- Closes each end of a cart's wheel axle and clamps the row of parts threaded on it.
- Axle: 20 mm diameter, with an M8 thread 18 mm deep in its end. The end lies 0.5 mm below the face to be clamped.
- At one end that face is a ball bearing's inner ring, 20 to 23.8 mm across. The outer ring starts at 23.9 mm and must not be touched.
- At the other end it is a belt pulley with a 20 mm bore. A fixed guard stands 14 mm from that face, with a round pocket 27.5 mm across. An M8 screw head, 13 mm across and 8 mm high, must fit in there too.
- Load: about 10 kN of clamping from the M8 screw; wheel side loads of 300 N are small beside it.
- Road spray and salt.
- 40 a year, one pattern for both ends.

The bearing sets the outside diameter. At 23.5 mm the cap, if it sits central, presses on the inner ring and stays off the outer one, and the same size suits the pulley end.

It is turned and drilled from 25 mm bar in 17-4 PH stainless, condition H1025, and passivated against the road salt. The hole is 8.4 mm, the fine clearance for M8, as only the screw centres the cap. In a plain 9 mm hole the cap could sit 0.5 mm off centre, and its flat face, 22.9 mm across, would then reach the outer ring's 23.9 mm with no gap left; 8.4 mm keeps 0.3 mm.

The thickness is 4 mm. The screw's 10 kN shears the cap round its 13 mm head at 10,000 / (π × 13 × 4) = 61 MPa, which the steel bears easily. Bending is another matter, and it sets the choice of steel. The head presses on a circle of about 11 mm and the clamped face bears on one of about 21.8 mm, 5.4 mm further out, with the axle's end clear between them. The moment of 10,000 × 5.4 / (2π) = 8,600 N mm on a section of 7.55 × 4 mm gives 427 MPa, and about 750 MPa at the hole's edge. 303 stainless yields at about 240 MPa, so a cap of it would dish and the clamping slacken, and the guard leaves no room for one thick enough. 17-4 PH in condition H1025 yields at 1,000 MPa and stays flat enough to hold the clamping. Cap and head together stand 12 mm out and leave 2 mm to the guard. A 20 mm screw then reaches 15.5 mm into the 18 mm thread.

All edges are broken 0.3 mm, so the cap seats flat.

The part in build123d (millimetres):

```python
"""Axle cap."""

from build123d import *

CAP_BORE = 8.4  # fine clearance for M8: only the screw centres the cap
SLEEVE_D = 23.5
END_CAP = 4  # in 17-4 PH stainless, H1025; 303 would dish


def turned(profile, plane=Plane.XY, mode=Mode.ADD, corner=0):
    """An outline of (radius, height) turned about the plane's normal."""
    with BuildSketch(Plane(plane.origin, plane.x_dir, -plane.y_dir), mode=Mode.PRIVATE) as outline:
        Polygon(*profile, align=None)
        if corner:
            fillet(outline.vertices(), corner)
    revolve(outline.sketch, Axis(plane.origin, plane.z_dir), mode=mode)


def bush(bore, d, length, edge=0.5, lead_in=None):
    """The outline of a ring with its four edges broken."""
    a, b, lead = bore / 2, d / 2, lead_in or edge
    return [(a + lead, 0), (b - edge, 0), (b, edge), (b, length - edge), (b - edge, length), (a + lead, length), (a, length - lead), (a, lead)]


with BuildPart() as part:
    turned(bush(CAP_BORE, SLEEVE_D, END_CAP, 0.3))

result = part.part
```
